- Right half of a walking toy's gearbox; it also carries the right leg. 100,000 a year.
- Datum: hip axis and middle plane. Places in mm: behind, above.
- 2 mm shafts at (12.2, 58.0) and (12.2, 48.0) end 17 out; a third at (7.2, 39.3) ends 25 out, with a 6.4 collar to 19 out.
- 4 mm crankshaft at (0, 29), turning; the crank begins 21.5 out.
- Fixed rods: 6 mm at (0, 0), 4 mm at (20, 0). Leg bars begin 28.5 out.
- Largest gear: 20.9 across, on the crankshaft.
- The lid closes at 11 left. Its three 4.8 bosses, tips 1 left, stand at (12.2, 76.8), (22, 21), (10, -9), for 2.6 × 8 screws.
- Torso notches: 25.5 wide.
- Fourteen 1 mm leads pass; keep them off the crank.
- Held legs load the crank pin with 47 N, 29.7 out.

Gears mesh well only if their bearings stand true to each other, so all the holes on this side belong to one piece: a tray in ABS, injection moulded, with 1.5 mm walls. The pins for the holes sit in one mould half. The holes therefore open toward the gears, and funnels help the 2 mm shafts in.

Crankshaft and rods are carried outward on long bosses, to within 0.25 mm of crank and leg bars, because overhang bends them. With bearings 20 mm each side of the middle, 47 N at the crank pin gives 47 × 49.7/40 = 58 N here. On a straight land of 4 × 2.5 mm that is 5.8 MPa, which ABS bears. The crankshaft's hole has 0.15 mm of play; the two rods are pressed in with 0.05 mm. A web ties their bosses together.

A small cup makes room for the third shaft's collar. Three tubes meet the lid's bosses. Outside, a fence keeps the leads off the crank, and a 15 mm fork takes fourteen side by side. The fork alone doesn't hold them: its gap is 1.3 mm at the open end and narrows to 1 mm only at the root, so 1 mm leads can slip out. A 15 mm bead of hot-melt glue along the fork therefore fixes them. It is laid from behind, across leads and prongs, once all fourteen are in place, and has to be peeled off before the gearbox can come out.

CAD program (CadQuery, mm):

```python
"""Gearbox case.

Left is +x and behind is +y. x = 0 is the middle plane; the hip axis lies at y = -22, z = 175.
"""

import math
import cadquery as cq

LEG_X = 38
HIP_Y = -22
HIP_Z = 175
LINK_Y = HIP_Y + 20  # the link that keeps the sole level
CRANK_Z = HIP_Z + 29
CASE_WALL = 1.5
RIB = 1.1
RIB_DRAFT = 0.6
PLAY = 0.25
FIT = 0.15
PRESS, LAND = 0.05, 2.5  # interference; the straight length of a long bore
FAR = 70
CLEAR_D = 2.9
BOSS_D = 4.8
WELL_D, WELL_WALL, WELL_FLOOR, SPIGOT = 5.4, 1.2, 1.5, 1


def polar(radius, angle, centre=(0, 0)):
    return centre[0] + radius * math.cos(math.radians(angle)), centre[1] + radius * math.sin(math.radians(angle))


STRUT_X = -9.5
SHAFT_D = 2
MODULE = 0.5
MESH_PLAY = 0.05
STAGES = [(8, 32), (10, 30), (10, 30), (10, 40)]  # pinion and wheel, from the motor on: 144 to 1
STAGE_ANGLES = [90, 90, 60, 55]  # the way from each wheel to its pinion, from +y
SHAFTS = [(HIP_Y, CRANK_Z)]  # y and z of the motor, three gear shafts and the crankshaft
for teeth, angle in zip(STAGES[::-1], STAGE_ANGLES[::-1]):
    SHAFTS = [polar(MODULE * sum(teeth) / 2 + MESH_PLAY, angle, SHAFTS[0]), *SHAFTS]
COLLAR_D = 6.4
CASE = [(-26, 159), (7.5, 159), (7.5, 257), (-27, 257), (-27, 219), (-35, 209), (-35, 199), (-29, 178)]
CASE_X, CASE_RADIUS = 12.5, 4
CASE_SCREWS = [(SHAFTS[0][0], 251.8, 1), (0, 196, 1), (-12, 166, 1)]
SHAFT_END = 17
CLUTCH_SHAFT_END = -25
SPRING_CUP_X = -21
CRANKSHAFT_D = 4
CRANK_X = 21.5
HIP_ROD_D = 6
LINK_ROD_D = 4
GUARD_Y, GUARD_Z, GUARD_X = -7, (183, 219), 34  # a fence between the wires and the cranks
FORK_Y, FORK_Z, FORK_L = (-20.2, -16.8), 253.2, 15  # the fork for the wires
WIRE_D = 1


def slope(angle):
    return math.tan(math.radians(angle))


def outline(x, inset):
    """The outline of the case at x, moved inward, with round corners."""
    points = [cq.Vector(y, z, 0) for y, z in CASE]
    arcs = []
    for before, at, after in zip(points[-1:] + points[:-1], points, points[1:] + points[:1]):
        a, b = (at - before).normalized(), (after - at).normalized()
        turn = a.cross(b).z
        half = a.getAngle(b) / 2
        back = (CASE_RADIUS - math.copysign(1, turn) * inset) * math.tan(half)
        corner = at + (b - a) * (inset / turn)
        middle = corner + (b - a).normalized() * (back * math.tan(half / 2))
        arcs.append([(p.x, p.y) for p in (corner - a * back, middle, corner + b * back)])
    wire = cq.Workplane("YZ", origin=(x, 0, 0)).moveTo(*arcs[-1][2])
    for start, middle, end in arcs:
        wire = wire.lineTo(*start).threePointArc(middle, end)
    return wire.close().val()


def pad(centre, size, x0, x1, draft=RIB_DRAFT):
    """A rectangular rib from x0 to x1, with its true size at x0, narrowing by its draft."""
    less = 2 * abs(x1 - x0) * slope(draft)
    return (
        cq.Workplane("YZ", origin=(x0, *centre))
        .rect(*size)
        .workplane(offset=x1 - x0)
        .rect(size[0] - less, size[1] - less)
        .loft(ruled=True)
    )


def post(spot, x0, x1, d, draft=RIB_DRAFT):
    """A round post or hole from x0 to x1, d across at x0, narrowing by its draft."""
    length = abs(x1 - x0)
    way = cq.Vector(math.copysign(1, x1 - x0), 0, 0)
    return cq.Solid.makeCone(d / 2, d / 2 - length * slope(draft), length, cq.Vector(x0, *spot), way)


def turned(spot, profile):
    """The profile (x, radius) revolved about the axis through the spot."""
    return cq.Workplane("XY", origin=(0, *spot)).polyline(profile).close().revolve(360, (0, 0, 0), (1, 0, 0))


def well_hole(y, z, x):
    """The seat that takes the boss's tip, the screw's hole and the room for its head."""
    seat, mouth, far = BOSS_D / 2 + 0.1, WELL_D / 2, WELL_D / 2 + FAR * slope(RIB_DRAFT)
    return turned((y, z), [
        (x + SPIGOT, 0),
        (x + SPIGOT, seat + 0.25),
        (x + SPIGOT - 0.3, seat),
        (x, seat),
        (x, CLEAR_D / 2),
        (x - WELL_FLOOR, CLEAR_D / 2),
        (x - WELL_FLOOR, mouth),
        (x - FAR, far),
        (x - FAR, 0),
    ])


def case_body(wall=0):
    """The case, or with wall: the room inside it."""
    rim = CASE_X - CASE_WALL
    ends = (rim + 1 if wall else rim, wall - CASE_X)
    wires = [outline(x, wall + (rim - x) * slope(RIB_DRAFT)) for x in ends]
    return cq.Workplane(obj=cq.Solid.makeLoft(wires, True))


def spring_cup(wall=0):
    return post(SHAFTS[3], CASE_WALL - CASE_X + wall, SPRING_CUP_X + wall, COLLAR_D + 4.2 - 2 * wall)


def outrigger_hole(spot, d, end):
    """Straight at its outer end, it opens toward the gears, from where its rod comes in."""
    r, inner = d / 2, CASE_X - CASE_WALL
    mouth = r + (end - LAND - inner) * slope(RIB_DRAFT)
    return turned(spot, [(-inner, 0), (-inner, mouth + 0.3), (-inner - 0.3, mouth), (LAND - end, r), (-end, r), (-end, 0)])


def shaft_hole(spot, start, end, mouth=SHAFT_D + 0.8):
    """A blind bearing. Its funnel helps the shaft in."""
    r, floor = (SHAFT_D + 0.1) / 2, end + 0.2
    throat = start + 1.2 * (mouth / 2 - r)
    return turned(spot, [(-start, 0), (-start, mouth / 2), (-throat, r + (floor - throat) * slope(RIB_DRAFT)), (-floor, r), (-floor, 0)])


# The crankshaft, the hip rod and the link rod: place, diameter, fit, and how far out each is carried
HIP_END = LEG_X + STRUT_X - PLAY
ROD_SEATS = [
    (SHAFTS[4], CRANKSHAFT_D, FIT, CRANK_X - PLAY),
    ((HIP_Y, HIP_Z), HIP_ROD_D, -PRESS, HIP_END),
    ((LINK_Y, HIP_Z), LINK_ROD_D, -PRESS, HIP_END),
]
ROOT = 0.5 - CASE_X

case = case_body().faces("<X").edges().fillet(1.6).union(spring_cup())

# Long bosses that carry the rods out to the legs, with a web between those of the hips
for spot, d, _, end in ROD_SEATS:
    case = case.union(post(spot, ROOT, -end, d + 3.5))
case = case.union(pad(((HIP_Y + LINK_Y) / 2, HIP_Z), (LINK_Y - HIP_Y, CASE_WALL), ROOT, 1 - HIP_END))

for spot in SHAFTS[1:3]:
    case = case.union(post(spot, ROOT, -SHAFT_END - 1.3, 4.6))
case = case.union(post(SHAFTS[3], SPRING_CUP_X + 0.5, CLUTCH_SHAFT_END - 1.3, 4.6))

# A fence that keeps the wires off the crank and the leg bar, and a fork that takes them side by side.
# Hot-melt glue fixes them in it.
case = case.union(pad((GUARD_Y, sum(GUARD_Z) / 2), (1, GUARD_Z[1] - GUARD_Z[0]), -GUARD_X, ROOT, -RIB_DRAFT))
for s in (1, -1):
    centre = (sum(FORK_Y) / 2, FORK_Z + s * (WIRE_D / 2 + 0.15 + RIB / 2))
    case = case.union(pad(centre, (FORK_Y[1] - FORK_Y[0], RIB), -CASE_X - FORK_L, ROOT, -RIB_DRAFT))

case = case.cut(case_body(CASE_WALL)).cut(spring_cup(CASE_WALL))

# The tubes that meet the lid's bosses, ended inside the wall that they stand on
core = case_body(CASE_WALL / 2)
for y, z, x in CASE_SCREWS:
    well = post((y, z), x + SPIGOT, x - FAR, WELL_D + 2 * WELL_WALL, -RIB_DRAFT)
    case = case.union(core.intersect(cq.Workplane(obj=well)))
for screw in CASE_SCREWS:
    case = case.cut(well_hole(*screw))

for spot in SHAFTS[1:3]:
    case = case.cut(shaft_hole(spot, CASE_X - CASE_WALL, SHAFT_END))
case = case.cut(shaft_hole(SHAFTS[3], -SPRING_CUP_X - CASE_WALL, -CLUTCH_SHAFT_END))
for spot, d, fit, end in ROD_SEATS:
    case = case.cut(outrigger_hole(spot, d + fit, end))

result = case
```
